This shell closes the port side of a drone's body against rain and washing spray and carries only air loads and handling; 150 are needed a year. From the rotors' middle at arm height (x port, y aft, z up, mm), it meets the top covers' edges at x 172, from z 117 at the nose (y −598) through 181 amidships to 118 at the tail (y 652), and clears a frame plate that reaches x 233 at z −30. Three 40 mm arm tubes leave at z 0, one square from y 0 and two at 45° from y ±180 on the centre line, and 28 mm leg sockets pass down at x 208, y −420 and 460; a flat panel bonded inside, its outer face at x 249.9, carries a 26 mm power button at y −123, z 35, which must be in reach.

A large, light, curved skin at 150 a year suits vacuum forming. ASA stands up to sun and rain, and it is painted. The 3 mm sheet thins to about 2.1 mm.

The shell swells from an open rim at x 172 to a flat crown, 80 mm deep, without undercuts, so it lifts straight off its mould. It is two bulges in one: the upper reaches x 252, so that the panel lies flat against its inside, and the lower x 238, which leaves about 3 mm beside the frame plate.

Two windows are routed in the upper crown. They show the panel, and one gives access to the button.

The arm holes are 42 mm, 1 mm clear all round, so that a flexing tube doesn't load the skin. The leg notches are 34 mm wide and run out to the inboard rim, so the shell can slide on from the side with the sockets already in place.

The model, in CadQuery:

```python
"""Port shell."""

import math
import cadquery as cq

CORNER_ROOT = 180  # the corner arms cross the centre line this far from the datum
CORNER_ANGLE = 45
CORNER_REACH, SIDE_REACH = 1016, 980  # from the centre line to the motor, along the arm
BODY_MID = 20  # body and landing gear are centred this far aft
ARMS = [  # name, where it crosses the centre line, heading, reach, turn (1 is anticlockwise), propeller's angle
    ("front port", -CORNER_ROOT, -CORNER_ANGLE, CORNER_REACH, -1, 82),
    ("side port", 0, 0, SIDE_REACH, -1, 85),
    ("rear port", CORNER_ROOT, CORNER_ANGLE, CORNER_REACH, 1, 98),
    ("rear starboard", CORNER_ROOT, 180 - CORNER_ANGLE, CORNER_REACH, -1, 82),
    ("side starboard", 0, 180, SIDE_REACH, 1, 95),
    ("front starboard", -CORNER_ROOT, 180 + CORNER_ANGLE, CORNER_REACH, 1, 98),
]
LEG_TOP = (208, 440)
RIM_X = 172
HULL_X = 238
FLANK_X = 252
SHELL_WALL = 2.1
SKIRT = 8
ROUND = [(0.36, 0.035), (0.7, 0.15), (0.9, 0.38), (0.99, 0.68)]  # shares of the way out, and of the way in to the crown
FULL = [(0.4, 0.09), (0.8, 0.22), (0.94, 0.44), (0.99, 0.72)]
SHOULDER = [  # ribs: y and z on the rim, y and z on the flat crown
    (-597, 82, -486, 60), (-595, 102, -480, 68), (-580, 117, -466, 74), (-545, 127, -442, 79), (-485, 140, -402, 86), (-400, 157, -345, 96),
    (-295, 170, -265, 108), (-187, 181, -180, 115), (-70, 181, -70, 109), (70, 177, 60, 98), (250, 165, 210, 85), (420, 150, 350, 72),
    (540, 138, 435, 64), (605, 129, 475, 60), (636, 117, 492, 56), (646, 94, 497, 49), (634, 64, 490, 37), (590, 26, 468, 16),
    (520, -14, 435, -4), (430, -34, 380, -12), (250, -36, 220, -13), (0, -36, 0, -13), (-240, -36, -220, -13), (-400, -36, -365, -12),
    (-480, -26, -425, -5), (-535, 5, -460, 15), (-569, 38, -479, 38), (-588, 63, -486, 51)]
HULL = [
    (-589, 76, -514, 58), (-562, 96, -495, 69), (-480, 104, -440, 74), (-250, 104, -240, 74), (0, 104, 0, 74), (280, 104, 260, 68), (500, 100, 460, 62),
    (600, 90, 515, 56), (630, 66, 535, 46), (626, 36, 538, 26), (610, 0, 534, 0), (594, -35, 524, -24), (568, -58, 505, -37), (510, -66, 465, -42),
    (400, -68, 380, -43), (220, -68, 210, -43), (0, -68, 0, -43), (-220, -68, -210, -43), (-380, -68, -360, -43), (-460, -69, -430, -43), (-508, -66, -466, -40),
    (-534, -45, -484, -29), (-557, -10, -497, -6), (-578, 25, -508, 20), (-591, 54, -515, 42)]
FLANK_WINDOWS = [[(-442, 64), (-436, 0), (-176, 0), (-176, 104), (-306, 86)], [(-144, 102), (-144, 0), (377, 0), (392, 57), (102, 83)]]
FLANK_WINDOW_R = 6
ARM_HOLE_D, ARM_HOLE_DEPTH = 42, 110
LEG_NOTCH_W, LEG_NOTCH_R, LEG_NOTCH_X, LEG_NOTCH_Z = 34, 8.5, 225, -54


def outline(points, radius):
    """A polygon with round corners, as a sketch."""
    return cq.Sketch().polygon([*points, points[0]]).vertices().fillet(radius)


def eased(points, count):
    """So many points at even steps along a polyline whose corners are rounded off."""
    for _ in range(4):
        cut = [p for a, b in zip(points, points[1:]) for p in (a * 0.75 + b * 0.25, a * 0.25 + b * 0.75)]
        points = [points[0], *cut[1:-1], points[-1]]
    path = cq.Wire.makePolygon(points)
    return [path.positionAt(k / (count - 1)) for k in range(count)]


def dish(rows, crown_x, fullness, inset, levels=18):
    """A solid that swells from just inside the rim to a flat crown, lofted through its contours; inset gives the room behind a wall."""
    ribs = []
    for y0, z0, y1, z1 in rows:
        rib = [cq.Vector(RIM_X + (crown_x - RIM_X) * out, y0 + (y1 - y0) * share, z0 + (z1 - z0) * share) for out, share in [(0, 0), *fullness, (1, 1)]]
        rib[0] = rib[0] - (rib[1] - rib[0]) * (SKIRT / (rib[1].x - RIM_X))
        ribs.append(eased(rib, levels))
    steps = [0]
    for a, b in zip(rows, rows[1:] + rows[:1]):
        steps.append(steps[-1] + (math.dist(a[:2], b[:2]) + math.dist(a[2:], b[2:])) / 2)
    contours = []
    for i, points in enumerate(zip(*ribs)):
        contour = cq.Edge.makeSpline(list(points), periodic=True, parameters=steps)
        if inset:
            outward = [rib[min(i + 1, levels - 1)] - rib[max(i - 1, 0)] for rib in ribs]
            points = [
                p + contour.tangentAt(step, mode="parameter").cross(way).normalized() * inset
                for p, way, step in zip(points, outward, steps)
            ]
            if i in (0, levels - 1):
                points = [cq.Vector(crown_x - inset if i else RIM_X - SKIRT, p.y, p.z) for p in points]
            contour = cq.Edge.makeSpline(points, periodic=True, parameters=steps)
        contours.append(cq.Wire.assembleEdges([contour]))
    return cq.Solid.makeLoft(contours)


def shell_body(inset=0):
    body = dish(SHOULDER, FLANK_X, ROUND, inset).fuse(dish(HULL, HULL_X, FULL, inset))
    return cq.Workplane(obj=body)


def arm_holes():
    """Where the three port arms leave the shell, looking outward."""
    planes = []
    for _, root, heading, *_ in ARMS[:3]:
        angle = math.radians(heading)
        out = cq.Vector(math.cos(angle), math.sin(angle), 0)
        origin = cq.Vector(0, root, 0) + out * ((FLANK_X + 30) / math.cos(angle))
        planes.append(cq.Plane(origin, xDir=(0, 0, -1), normal=out))
    return planes


def leg_notches():
    """Both notches, from the centre plane outward."""
    return (
        cq.Workplane("YZ")
        .pushPoints([(BODY_MID + side * LEG_TOP[1], LEG_NOTCH_Z - LEG_NOTCH_W / 2) for side in (-1, 1)])
        .rect(LEG_NOTCH_W, LEG_NOTCH_W)
        .extrude(LEG_NOTCH_X)
        .edges("|X")
        .fillet(LEG_NOTCH_R)
    )


def blank_shell():
    outboard = cq.Workplane("YZ", origin=(RIM_X, 0, 0)).rect(2000, 1000).extrude(100)
    shell = shell_body().intersect(outboard).cut(shell_body(SHELL_WALL))
    for window in FLANK_WINDOWS:
        shell = shell.cut(
            cq.Workplane("YZ", origin=(HULL_X + 6, 0, 0))
            .placeSketch(outline(window, FLANK_WINDOW_R))
            .extrude(FLANK_X - HULL_X)
        )
    shell = shell.cut(leg_notches())
    for plane in arm_holes():
        shell = shell.cut(cq.Workplane(plane).circle(ARM_HOLE_D / 2).extrude(-ARM_HOLE_DEPTH))
    return shell


result = blank_shell()
```
